Two identical cranks, half a turn apart on one shaft, drive the legs of a toy, which makes 400,000 a year. All measured outward from the toy's middle plane: the 4 mm steel shaft ends at 12.5 mm and has a flat 1.5 mm from its axis, facing the same way at both ends; the gearbox wall offers a greased 8.95 mm hole from 8.2 to 10.2 mm; and a leg's nylon coupler with a 6.2 mm bore from 13.7 to 19.2 mm must circle on a 3 mm radius. On one side a clutch spring, 8.2 mm outside and 6.8 mm inside, presses outward on the crank at 8.2 mm with up to 7 N; the drive gives 60 mN m, and a child may push along the leg with 70 N, acting 26 mm out.

The child's push sizes the pin. It acts 26 - 13.5 = 12.5 mm outside the pin's root. A 6 mm pin with a 2 mm core sees 70 × 12.5 / 20.9 mm³ = 42 MPa, which acetal bears. A 5 mm pin would see 73 MPa, which is too much. A 0.4 mm fillet eases the root.

To let one moulding serve both sides, the pin stands at 90° to the flat in the bore. Turned over, the same piece puts its pin opposite.

The bore is 3.95 mm for a press fit and 7.1 mm deep. The shaft meets its floor, which sets the crank's place.

An 8.8 mm journal runs in the gearbox wall, and its inner end takes the spring. A 6.4 mm hub reaches into the spring and centres it. The 13.4 mm disc carries the whole foot of the pin and stays 0.2 mm off both the wall and the coupler.

The mould parts under the disc. The core in the pin keeps its wall at 2 mm, so it doesn't sink.

The model, in CadQuery:

```python
"""Crank. Pressed on until the shaft meets the floor of its seat. The clutch spring bears on the left crank's journal."""

import math
import cadquery as cq

DRAFT = 0.7  # of bosses, ribs and pockets
BORE_DRAFT = 0.6
LEAD_IN, GEAR_LEAD = 0.4, 0.3  # of pegs, sockets and slots; of the bores in the drive
HUB_D = 6.4
PRESS = 0.05  # the bore is this much smaller than the shaft
THROW = 3
SHAFT_D, SHAFT_FLAT, SHAFT_LONG = 4, 1.5, 25  # both flats face one way, so the cranks fit only half a turn apart
JOURNAL_D, CRANK_D, CRANK_Z = 8.8, 13.4, (5.4, 8.2, 10.4, 13.5, 19)  # hub, journal, disc, pin, end
CRANK_PIN = 6
CRANK_CORE = 2


def slant(z0, z1, draft=DRAFT):
    return abs(z1 - z0) * math.tan(math.radians(draft))


def turned(x, *corners):
    """A round feature from its corners (diameter, Z)."""
    half = [(0, corners[0][1]), *((d / 2, z) for d, z in corners), (0, corners[-1][1])]
    return cq.Workplane("XZ", origin=(x, 0, 0)).polyline(half).close().revolve(360, (0, 0, 0), (0, 1, 0))


def shaft_seat(mouth, floor):
    """The press seat on the crankshaft, with its flat toward +Y."""
    d, neck = SHAFT_D - PRESS, mouth + GEAR_LEAD
    flat = cq.Workplane("XY", origin=(0, SHAFT_FLAT, neck)).box(
        SHAFT_D, SHAFT_D - SHAFT_FLAT, floor - neck, centered=(True, False, False)
    )
    return turned(0, (d + 2 * GEAR_LEAD, mouth), (d, neck), (d, floor)).cut(flat)


hub, journal, disc, pin, end = CRANK_Z
body = turned(
    0,
    (HUB_D - 2 * LEAD_IN, hub),
    (HUB_D, hub + LEAD_IN),
    (HUB_D, journal),
    (JOURNAL_D, journal),
    (JOURNAL_D, disc),
    (CRANK_D, disc),
    (CRANK_D - 2 * slant(disc, pin, 1), pin),
)

pin_neck = end - LEAD_IN
pin_end = CRANK_PIN - 2 * slant(pin, pin_neck, BORE_DRAFT)
crank_pin = turned(THROW, (CRANK_PIN, pin), (pin_end, pin_neck), (pin_end - 2 * LEAD_IN, end))
core = turned(THROW, (CRANK_CORE, pin), (CRANK_CORE + 2 * slant(pin, end), end))

result = (
    body.union(crank_pin)
    .edges(cq.selectors.NearestToPointSelector((THROW, 0, pin)))
    .fillet(LEAD_IN)
    .cut(shaft_seat(hub, SHAFT_LONG / 2))
    .cut(core)
)
```
